- Carries a cam outside each side plate and is driven by a gear near its middle.
- Datum: the machine's middle plane, plus toward the knob side.
- Bushes: 6 mm bore, from 39.5 to 45.5 mm on both sides.
- Cams: 6 mm bore, 10 mm thick, from 54 to 64 mm on both sides. The knob side cam stands 165° counter-clockwise from the other, seen from the motor side.
- Drive gear: 6 mm bore; its hub has a 2 mm cross hole at +8.5 mm, in line with the midpoint between the motor side cam's two notches.
- A pulley with a 6.1 mm bore runs free on the shaft from −39.3 to −5.2 mm.
- Up to 120 rpm. Worst case: 1.25 N m from the gear, all taken by one jammed cam as 76 N at its rim.
- 2,000 a year.

Bushes, gear and pulley all slide on from the ends, so the shaft has one diameter throughout: 5.96 mm, 128 mm long, with 0.4 mm end chamfers. It is C45 bar, ground for the bushes and thinly zinc plated.

A 2 mm cross hole takes the gear's pin. It is the weak section in torsion: 1,250 / 29.7 = 42 MPa. A jammed cam bends the shaft at the bush's outer face, where 76 N × 13.5 mm gives 49 MPa. C45 carries both easily.

Each cam is held by a set screw on a milled flat, 2.5 mm from the axis and 6 mm long, in the middle of the cam's seat. The flats are set 165° apart and so time the cams without a fixture. They also keep the screws' burrs below the round surface, so the cams still slide off.

CAD program (FreeCAD, mm):

```python
"""Camshaft. Along z from the motor side; x points at that side's set screw."""

import FreeCAD as App
import Part
from FreeCAD import Vector

MOTOR_SIDE, KNOB_SIDE = (-1, 1)
EDGE = 0.4  # chamfer on turned ends
SHAFT_D = 6
SHAFT_PLAY = 0.04
SHAFT_HALF = 64
CAM_LAG = 165
CAM_T = 10
FLAT_AT, FLAT_LONG = 2.5, 6
MAIN_PIN = 2
MAIN_PIN_Y = 8.5

r = (SHAFT_D - SHAFT_PLAY) / 2
shaft = Part.makeCylinder(r, 2 * SHAFT_HALF, Vector(0, 0, -SHAFT_HALF))
shaft = shaft.makeChamfer(EDGE, [e for e in shaft.Edges if isinstance(e.Curve, Part.Circle)])
for side, turn in ((MOTOR_SIDE, 0), (KNOB_SIDE, -CAM_LAG)):
    z = side * (SHAFT_HALF - CAM_T / 2)
    flat = Part.makeBox(SHAFT_D, SHAFT_D, FLAT_LONG, Vector(FLAT_AT, -SHAFT_D / 2, z - FLAT_LONG / 2))
    flat.rotate(Vector(0, 0, 0), Vector(0, 0, 1), turn)
    shaft = shaft.cut(flat)
pin = Part.makeCylinder(MAIN_PIN / 2, SHAFT_D, Vector(-SHAFT_D / 2, 0, MAIN_PIN_Y), Vector(1, 0, 0))
shaft = shaft.cut(pin)

result = shaft
Part.show(result)
```
